A satellite antenna rides under the top hatch of a survey aircraft. One part has to carry it and close the hole above it.

- Hatch: formed plastic, 2 mm thick, arched from side to side and slightly from front to rear, with a 25 mm hole on its crown, 785 mm aft of the aircraft's nose tip. Its outer face follows the body's sections, which the program lists as POD_ROWS.
- Antenna: a round puck, 48 mm across, 14 mm high, 45 g. It is glued on by its top face, which must lie 5 to 8 mm below the hatch's inner face.
- Nothing that blocks radio signals may lie above it.
- The airstream passes at up to 50 m/s, so edges must not lift or whistle.
- Rain must stay out.
- Up to 130 N suction over the area, well above what is expected, should not tear it off.
- 40 a year, painted like the aircraft or near it.

Metal and carbon would shade the antenna, so the part is nylon. Sintering in PA12 gives the hatch's double curve without a tool, and the surface can be filled and painted.

The cover is a 2 mm shell that lies on the hatch with only a glue line between. Its outline is a slot, 130 mm long in the direction of flight and 76 mm wide, with round ends and no corner for the air to lift. Some 8,100 mm² of glue keeps rain out. At 130 N it bears 0.016 MPa.

A round stud on its underside, 24.4 mm thick, passes through the hole with 0.3 mm all round and centres the cover. It ends 8 mm below the hatch's crown, so the antenna's top lies 6 mm under the inner face. The stud's end gives 468 mm² of glue for a puck of 45 g.

The part in FreeCAD (millimetres):

```python
"""Antenna cover, drawn in its place on the aircraft, whose body is called the pod.

x runs to the left, y aft from the nose tip, z up from the floor on which the aircraft stands. The hatch's hole is on the crown at y = 785.
"""

import math
import FreeCAD as App
import Part
from FreeCAD import Vector

BOND = 0.12  # glue line on a formed skin
# Sections of the pod: y, half width, keel, widest line, crown, fullness above, fullness below
POD_ROWS = [
    (3, 8, 413, 421, 429, 2, 2), (20, 23, 400, 422, 445, 2, 2), (80, 53, 376, 424, 477, 2.1, 2.3), (180, 88, 353, 429, 518, 2.2, 2.6),
    (330, 118, 338, 436, 566, 2.3, 3), (550, 142, 333, 446, 624, 2.3, 3.3), (800, 158, 338, 456, 678, 2.3, 3.6),
    (1050, 167, 347, 466, 714, 2.3, 3.9), (1300, 171, 356, 484, 725, 2.3, 4), (1450, 171, 371, 508, 718, 2.4, 3.8),
    (1560, 168, 402, 540, 707, 2.7, 3.4), (1650, 156, 456, 584, 695, 3.1, 3.1), (1705, 133, 516, 612, 686, 3.2, 2.8),
    (1740, 104, 568, 627, 678, 2.9, 2.6)]
POD_WALL = 2
POD_DRAFT = 3
RADOME_Y, RADOME_SIZE, RADOME_SPIGOT = 785, (76, 130), 25
X = Vector(1, 0, 0)
Y = Vector(0, 1, 0)


def steps(a, b, count):
    return [a + (b - a) * k / (count - 1) for k in range(count)]


def faired(rows, station):
    """The row at any station, on smooth curves through the given rows."""
    def slope(j, i):
        m = max(1, min(len(rows) - 2, j))
        a, b, c = rows[m - 1:m + 2]
        p, q = (b[i] - a[i]) / (b[0] - a[0]), (c[i] - b[i]) / (c[0] - b[0])
        return p + (q - p) * (2 * rows[j][0] - a[0] - b[0]) / (c[0] - a[0])

    k = max(0, min(len(rows) - 2, sum(r[0] <= station for r in rows) - 1))
    a, b = rows[k], rows[k + 1]
    h = b[0] - a[0]
    t = (station - a[0]) / h
    return [a[i] + t * t * (3 - 2 * t) * (b[i] - a[i]) + t * (1 - t) * h * ((1 - t) * slope(k, i) - t * slope(k + 1, i)) for i in range(1, len(a))]


def where(rising, low=0.0, high=1.0):
    """Where a rising function passes zero."""
    for _ in range(24):
        middle = (low + high) / 2
        low, high = (middle, high) if rising(middle) < 0 else (low, middle)
    return middle


def closed(*runs):
    """A flat outline through runs of points: each run is a smooth curve, and straight lines join the runs."""
    edges = []
    for run, following in zip(runs, runs[1:] + runs[:1]):
        if len(run) > 1:
            curve = Part.BSplineCurve()
            curve.interpolate(Points=run, Parameters=[float(k) for k in range(len(run))])
            edges.append(curve.toShape())
        if (run[-1] - following[0]).Length > 1e-6:
            edges.append(Part.LineSegment(run[-1], following[0]).toShape())
    return Part.Wire(edges)


def normal(surface, station, v):
    along = surface(station + 0.5, v) - surface(station - 0.5, v)
    return along.cross(surface(station, min(v + 1e-3, 1)) - surface(station, max(v - 1e-3, 0))).normalize()


def sunk(surface, station, v, depth, axis):
    """The point of a section, square to the axis, that lies depth under the surface."""
    if not depth:
        return surface(station, v)
    n = normal(surface, station, v)
    flat = n - axis * n.dot(axis)
    return surface(station, v) + flat * (depth / flat.dot(flat))


def pod_row(y):
    return faired([(math.sqrt(r[0]), *r[1:]) for r in POD_ROWS], math.sqrt(y))


def pod_surface(y, v):
    """The left side of the pod, from the crown (v = 0) to the keel (v = 1)."""
    half, keel, mid, crown, above, below = pod_row(y)
    c, s = math.sin(v * math.pi), math.cos(v * math.pi)
    n, high = (above, crown - mid) if s > 0 else (below, mid - keel)
    r = (abs(c) ** n + abs(s) ** n) ** (-1 / n)
    return Vector(half * r * c, y, mid + (high - half * r * c * math.tan(math.radians(POD_DRAFT))) * r * s)


def pod_line(y, depth):
    points = [sunk(pod_surface, y, v, depth, Y) for v in steps(0, 1, 25)]
    return [Vector(0, y, points[0].z), *points[1:-1], Vector(0, y, points[-1].z)]


def across(points):
    return [Vector(-p.x, p.y, p.z) for p in points]


def pod_stations(front, rear):
    """Sections stand closer at the nose and at the tail, where the pod curves most."""
    bend = lambda y: math.sqrt(y) + (max(y - 1100, 0) / 150) ** 2
    count = max(7, round(bend(rear) - bend(front)))
    return [front, *(where(lambda y: bend(y) - b, front, rear) for b in steps(bend(front), bend(rear), count)[1:-1]), rear]


def pod_arch(outer, inner, front, rear):
    """A layer over the crown, from side to side."""
    def section(y):
        a, b = pod_line(y, outer)[:15], pod_line(y, inner)[:15]
        return closed(across(a)[::-1], a, b[::-1], across(b))
    return Part.makeLoft([section(y) for y in pod_stations(front, rear)], True, False, False, 8)


def radome_frame():
    crown = lambda y: pod_surface(y, 0)
    along = crown(RADOME_Y + 5) - crown(RADOME_Y - 5)
    return App.Placement(crown(RADOME_Y), App.Rotation(X, along, X.cross(along), "XYZ"))


def slot(width, length, height):
    """An upright block with round ends, long in y and centred on the origin."""
    r, h, z = width / 2, (length - width) / 2, -height / 2
    outline = Part.Wire([
        Part.LineSegment(Vector(r, -h, z), Vector(r, h, z)).toShape(),
        Part.Arc(Vector(r, h, z), Vector(0, h + r, z), Vector(-r, h, z)).toShape(),
        Part.LineSegment(Vector(-r, h, z), Vector(-r, -h, z)).toShape(),
        Part.Arc(Vector(-r, -h, z), Vector(0, -h - r, z), Vector(r, -h, z)).toShape()])
    return Part.Face(outline).extrude(Vector(0, 0, height))


frame = radome_frame().toMatrix()
cover = pod_arch(-POD_WALL - BOND, -BOND, RADOME_Y - 90, RADOME_Y + 90)
cover = cover.common(slot(*RADOME_SIZE, 60).transformed(frame))
spigot = Part.makeCylinder(RADOME_SPIGOT / 2 - 0.3, 8.8, Vector(0, 0, 0.8 - 8.8))  # carries the antenna
cover = cover.fuse(spigot.transformed(frame)).removeSplitter()

result = cover
Part.show(result)
```
